The controller of an outdoor breaker plugs into a socket under the mechanism's cover. The cover is drawn from 2.5 mm stainless sheet, too thin and uneven to seal and hold the socket by itself. This part makes the seat; 3,000 a year.

- Lies against the outside of the cover's floor, round a 38 mm hole.
- Socket: a 36 mm spigot, 14 mm long, that goes up through part and cover, and a flange 74 mm across and 3 mm thick.
- Four M4 x 8 screws on a 64 mm circle, 90 degrees apart, put in from below.
- An O-ring 36 x 2 round the spigot seals under the flange.
- The cover's front edge begins to curve 40 mm from the socket's axis; at the left, a corner of 50 mm radius begins 34 mm from it.
- IP65: no water may get in past the socket or along its screws.

A thick ring gives the socket what the sheet can't: a flat face and deep threads. It is laser-cut from stainless 304, so that it can be welded to the cover all round. Bore and O-ring recess are then turned, and the threads drilled and cut in a jig.

The ring is 10 mm thick. The screws pass the 3 mm flange and reach 5 mm in, so they never touch the cover. Their threads are blind, for threads right through the ring would miss IP65. The cover has no holes there, but it only lies against the ring: water along a screw would get between the two, creep 11 mm inward to the 38 mm hole and then be behind the O-ring. Tapped 6 mm deep and drilled 8, the threads leave 1 mm of steel beyond the drill's point. The 14 mm spigot still passes ring and cover, 12.5 mm together.

The bore of 36.3 mm guides the spigot. Round it a recess, 41.4 mm wide and 1.5 mm deep, holds the O-ring and squeezes its 2 mm cord by a quarter once the flange lies flat.

A diameter of 76 mm covers the socket's flange and ends 2 mm before the front curve; the weld fills the 0.16 mm gap at the left corner.

The part in build123d (millimetres):

```python
"""Socket pad, welded to the cover all round. Drawn upside down: z = 0 lies on the cover, the socket's side is on top."""

import math
from build123d import *

def polar(radius, angle, centre=(0, 0)):
    return (centre[0] + radius * math.cos(math.radians(angle)), centre[1] + radius * math.sin(math.radians(angle)))


ORIGIN = (0, 0)
SOCKET_PAD_D = 76
SOCKET_PAD_T = 10
SOCKET_SPIGOT = 36
SOCKET_RECESS = (41.4, 1.5)  # for an O-ring 36 x 2
SOCKET_THREAD = 4
SOCKET_TAP = (6, 8, 3.3)  # depth of a thread, depth and diameter of its drilled hole
SOCKET_SCREWS = [polar(32, a) for a in (0, 90, 180, 270)]


def holes(d, *places):
    with Locations(*(places or [ORIGIN])):
        Circle(d / 2, mode=Mode.SUBTRACT)


def rod(d, start, direction, length, mode=Mode.ADD):
    with Locations(Location(Plane(start, z_dir=direction))):
        Cylinder(d / 2, length, align=(Align.CENTER, Align.CENTER, Align.MIN), mode=mode)


def drill(d, start, direction, depth):
    rod(d, start, direction, depth, Mode.SUBTRACT)


DOWN = (0, 0, -1)

with BuildPart() as part:
    with BuildSketch():
        Circle(SOCKET_PAD_D / 2)
        holes(SOCKET_SPIGOT + 0.3)
    extrude(amount=SOCKET_PAD_T)
    drill(SOCKET_RECESS[0], (0, 0, SOCKET_PAD_T), DOWN, SOCKET_RECESS[1])
    # blind threads, so that no water gets between ring and cover
    tapped, drilled, core = SOCKET_TAP
    for at in SOCKET_SCREWS:
        drill(SOCKET_THREAD, (*at, SOCKET_PAD_T), DOWN, tapped)
        drill(core, (*at, SOCKET_PAD_T), DOWN, drilled)
        with Locations(Location(Plane((*at, SOCKET_PAD_T - drilled), z_dir=DOWN))):  # the drill's point
            Cone(core / 2, 0, 0.3 * core, align=(Align.CENTER, Align.CENTER, Align.MIN), mode=Mode.SUBTRACT)

result = part.part
```
